- Removable lid over the RF compartment of a 13.56 MHz, 1 kW generator. It must keep the field in and conduct to the walls.
- Datum: case front x 0, centre line y 0, underside z 0.
- It rests on four M3 threaded posts with tops at z 78: x 273 and 402, each at y -56 and -196.
- Compartment walls, inner faces: y -218.5, y -40.8 and x 498.5. The fourth wall ends just below z 78 and spans x 231 to 232.5. The wall at y -40.8 ends at z 79 along the lid, which is lifted over it to slide in.
- Spring contact strips bridge the gaps to all four walls; three of them push the lid upward.
- Case flanges 12 mm wide overhang the side and rear edges, underside z 84. The lid slides in below them.
- Make 400 a year.

Shielding doesn't set the thickness here: at 13.56 MHz the current runs in about 0.03 mm of this alloy, so any sheet would do. The screws set it, as their heads are countersunk. A countersink of 6.72 mm on a 3.6 mm hole is 1.56 mm deep, which would cut right through 1.52 mm sheet. At 2.28 mm there are 0.7 mm left under it, and the thicker plate also bends less between its four posts as the contact strips push.

It is a flat laser-cut piece of aluminium 5052-H32, 267 x 176.5 mm, with its holes countersunk. The surface stays free of paint, because the strips must touch metal.

The edges stay 0.5 mm from the side and rear walls and about 0.8 mm from the third wall, so the lid slides in freely and the strips close the gaps. The front edge is flush with the fourth wall. The top lies at 80.3 mm, 3.7 below the flanges.

CAD program (FreeCAD, mm):

```python
"""RF shield. x and y are the case's; the underside is drawn on z = 0, and lies at z 78 in the case."""

import FreeCAD as App
import Part
from FreeCAD import Vector

T = 1.52
D = 500
W = 440
REAR, SIDE = D - T, W / 2 - T  # inner faces of the walls
SUNK_D = 6.72
BAY_Y = -40
RF_Y = -129.5
FIN_PITCH = 7
SHIELD_X = 231
SHIELD_T = 2.28
SHIELD_POSTS = [(x, RF_Y + k * FIN_PITCH) for x in (273, 402) for k in (10.5, -9.5)]

x0, y0 = SHIELD_X, 0.5 - SIDE
x1, y1 = REAR - 0.5, BAY_Y - T

shield = Part.makeBox(x1 - x0, y1 - y0, SHIELD_T, Vector(x0, y0, 0))
corners = [e for e in shield.Edges if e.BoundBox.ZLength > SHIELD_T / 2]
shield = shield.makeFillet(1, corners)

for x, y in SHIELD_POSTS:
    hole = Part.makeCylinder(3.6 / 2, SHIELD_T, Vector(x, y, 0))
    # 90 degree countersink: as deep as its radius
    sink = Part.makeCone(SUNK_D / 2, 0, SUNK_D / 2, Vector(x, y, SHIELD_T), Vector(0, 0, -1))
    shield = shield.cut(hole).cut(sink)

result = shield
Part.show(result)
```
